A 1.5 mm duct plate in a wall-mounted power unit has large windows cut in it, yet carries about 8 kg of heat sink, power modules and capacitors, and this part stiffens it across its width against a 5 g knock of 8 × 9.81 × 5 = 390 N. Measured from the unit's centreline, underside and the wall, it lies against the plate's rear face, 86 mm deep, on five M4 threads at x −218, −122, −38, 46 and 221, all 318 mm up, between side flanges whose inside faces are 459.6 mm apart with 1.5 mm bend radii. Heat sink and capacitor holder end below it at heights of 306 and 307 mm, cable grommets begin above it at 331 mm, and air leaving the sink's fins, which stand 6 to 72 mm from the wall, must get past; 1,200 are made a year.

Only 24 mm of height is free, so the stiffness has to come from depth. An angle does that: a 20 mm leg lies on the plate, and a 30 mm leg stands back into the duct.

Even if the rail took the whole knock alone, spread along its length, the moment would be 390 × 454 / 8 = 22,100 N mm. At a screw hole the section modulus is about 320 mm³, so the stress is 69 MPa, which mild steel bears without a set.

The deep leg crosses the air behind 16 mm of the 66 mm fins. It is therefore on the upper edge, 20.5 mm above the fin ends, where the air has room to turn round it; on the lower edge it would all but close those 16 mm.

At 454 mm long, the rail ends 1.3 mm short of the bends in the plate's flanges and so lies flat. Laser-cut and bent 1.5 mm galvanised sheet needs no coating in the duct. The 4.5 mm holes clear M4 screws.

The model, in CadQuery:

```python
"""Duct rail. An angle behind the duct plate; it carries the heat sink's weight to the sides.

The origin is on the unit's centreline, 318 up, on the plate's rear face, 86 from the wall.
Y points up and Z away from the wall.
"""

import cadquery as cq

T = 1.5
BEND_R = 1.5
FLANGE = 20
RAIL_XS = (-218, -122, -38, 46, 221)
RAIL_L = 454
RAIL_H = 30

y = FLANGE / 2
rail = (
    cq.Workplane("YZ")
    .polyline([(-y, 0), (y, 0), (y, -RAIL_H), (y - T, -RAIL_H), (y - T, -T), (-y, -T)])
    .close()
    .extrude(RAIL_L / 2, both=True)
    .edges("|X and >Y and >Z")
    .fillet(BEND_R + T)
    .edges(cq.selectors.NearestToPointSelector((0, y - T, -T)))
    .fillet(BEND_R)
)
rail = (
    rail.copyWorkplane(cq.Workplane("XY"))
    .pushPoints([(x, 0) for x in RAIL_XS])
    .hole(4.5)
)

result = rail
```
